Tea is poured on this board, which closes a sideboard 1200 wide. Datum: middle of its front edge, underside.

- Below: four uprights, 16 thick, at x = ±283 and ±592, with cams for bolts at y = 37 and 325 and dowels at 69 and 293.
- A back, up to 5.4 thick, rises 5.5 into it at y = 367, between x = ±589.5.
- Two wall brackets, at x = ±437.5, are screwed on 35 from the rear edge, 22 between screws.
- A door stop is screwed on at x = ±16, y = 12.
- In front: a 25 mm square nosing, on dowels at x = ±160 and ±480.
- Above: a rail 16 thick at y = 367, with nine dowels 128 apart, and one at each end, x = ±592, with five dowels from y = 53, 64 apart. Dowels go 11 deep.

It carries 500 N (51 kg), spread. The carcass is 375 deep. Make 500 a year, from 2440 x 1220 sheets.

Holes from above meet grooves and holes from below, and that sets the thickness. Over the back's groove, 6 + 12 = 18 mm is cut away, so a 16 mm board would be pierced. At 25 mm, 7 remain. Over the end uprights, holes of 12 from both faces would leave only 1, so the upper and lower rows are staggered by 16 mm.

The board is veneered MDF, 1200 x 375; six come from a sheet. Strength isn't the issue: the 550 mm span takes 230 N of the load and sags about 0.3 mm.

The groove stops inside the end uprights' thickness and has the cutter's round ends, so it doesn't show at the ends. Pilots for bracket and stop screws are 20 deep, as these are pulled or knocked.

The router works both faces, and the front edge is bored in a jig.

The part in FreeCAD (millimetres):

```python
"""Top."""

import FreeCAD as App
import Part
from FreeCAD import Vector

WIDTH = 1200
DEPTH = 400
BOARD, TOP_T = 16, 25  # face veneers and 2 mm wood edgings are drawn as part of each board
NOSE = 25
BAY = 550  # between the dividers
CASE_D = DEPTH - NOSE
INSIDE = WIDTH - 2 * BOARD
SIDE_X, DIVIDER_X = INSIDE / 2, BAY / 2  # inner faces
SIDE_MID, DIVIDER_MID = SIDE_X + BOARD / 2, DIVIDER_X + BOARD / 2
STOP_D = 24
STOP_SCREW_X = 16
PANEL_PLAY = 0.5
GROOVE_W, GROOVE_D = 5.6, 6  # with room for the lacquer and a thick panel
REAR_Y = CASE_D - BOARD / 2  # middle of back, muntin and rear gallery
OUTER_X = (SIDE_MID + DIVIDER_MID) / 2  # middle of an outer bay
BRACKET_HOLE = 35
BRACKET_XS = (-11, 11)
PITCH = 32
ROW_YS = (37, 325)  # rows of shelf pins and cams
DOWEL_D = 8
FACE_HOLE = 12
EDGE_HOLE = 20
BOLT_PILOT = 5
DOWEL_YS = (ROW_YS[0] + PITCH, ROW_YS[1] - PITCH)
NOSING_XS = range(-480, 481, 10 * PITCH)
GALLERY_XS, GALLERY_YS = range(-512, 513, 4 * PITCH), range(53, 310, 2 * PITCH)
PILOT = {3: 2.1, 3.5: 2.5, 4: 2.8}  # for each size of screw
BOTH = (-1, 1)

uprights = [s * x for s in BOTH for x in (DIVIDER_MID, SIDE_MID)]


def holes(diameter, depth, points, direction):
    return [Part.makeCylinder(diameter / 2, depth, p, direction) for p in points]


# board, with the groove and holes in its underside
top = Part.makeBox(WIDTH, CASE_D, TOP_T, Vector(-WIDTH / 2, 0, 0))

end_x = INSIDE / 2 + GROOVE_D - PANEL_PLAY  # centres of the round groove ends
r = GROOVE_W / 2
front_left, front_right = Vector(-end_x, REAR_Y - r, 0), Vector(end_x, REAR_Y - r, 0)
rear_left, rear_right = Vector(-end_x, REAR_Y + r, 0), Vector(end_x, REAR_Y + r, 0)
outline = Part.Wire([
    Part.LineSegment(front_left, front_right).toShape(),
    Part.Arc(front_right, Vector(end_x + r, REAR_Y, 0), rear_right).toShape(),
    Part.LineSegment(rear_right, rear_left).toShape(),
    Part.Arc(rear_left, Vector(-end_x - r, REAR_Y, 0), front_left).toShape(),
])
cutters = [Part.Face(outline).extrude(Vector(0, 0, GROOVE_D))]

up = Vector(0, 0, 1)
cutters += holes(BOLT_PILOT, FACE_HOLE, [Vector(x, y, 0) for x in uprights for y in ROW_YS], up)
cutters += holes(DOWEL_D, FACE_HOLE, [Vector(x, y, 0) for x in uprights for y in DOWEL_YS], up)
cutters += holes(PILOT[3.5], EDGE_HOLE, [Vector(s * STOP_SCREW_X, STOP_D / 2, 0) for s in BOTH], up)
cutters += holes(
    PILOT[4],
    EDGE_HOLE,
    [Vector(s * OUTER_X + x, CASE_D - BRACKET_HOLE, 0) for s in BOTH for x in BRACKET_XS],
    up,
)

# nosing dowels in the front edge
cutters += holes(DOWEL_D, EDGE_HOLE, [Vector(x, 0, TOP_T / 2) for x in NOSING_XS], Vector(0, 1, 0))

# gallery dowels in the upper face
down = Vector(0, 0, -1)
cutters += holes(DOWEL_D, FACE_HOLE, [Vector(x, REAR_Y, TOP_T) for x in GALLERY_XS], down)
cutters += holes(
    DOWEL_D, FACE_HOLE, [Vector(s * SIDE_MID, y, TOP_T) for s in BOTH for y in GALLERY_YS], down
)

result = top.cut(cutters)
Part.show(result)
```
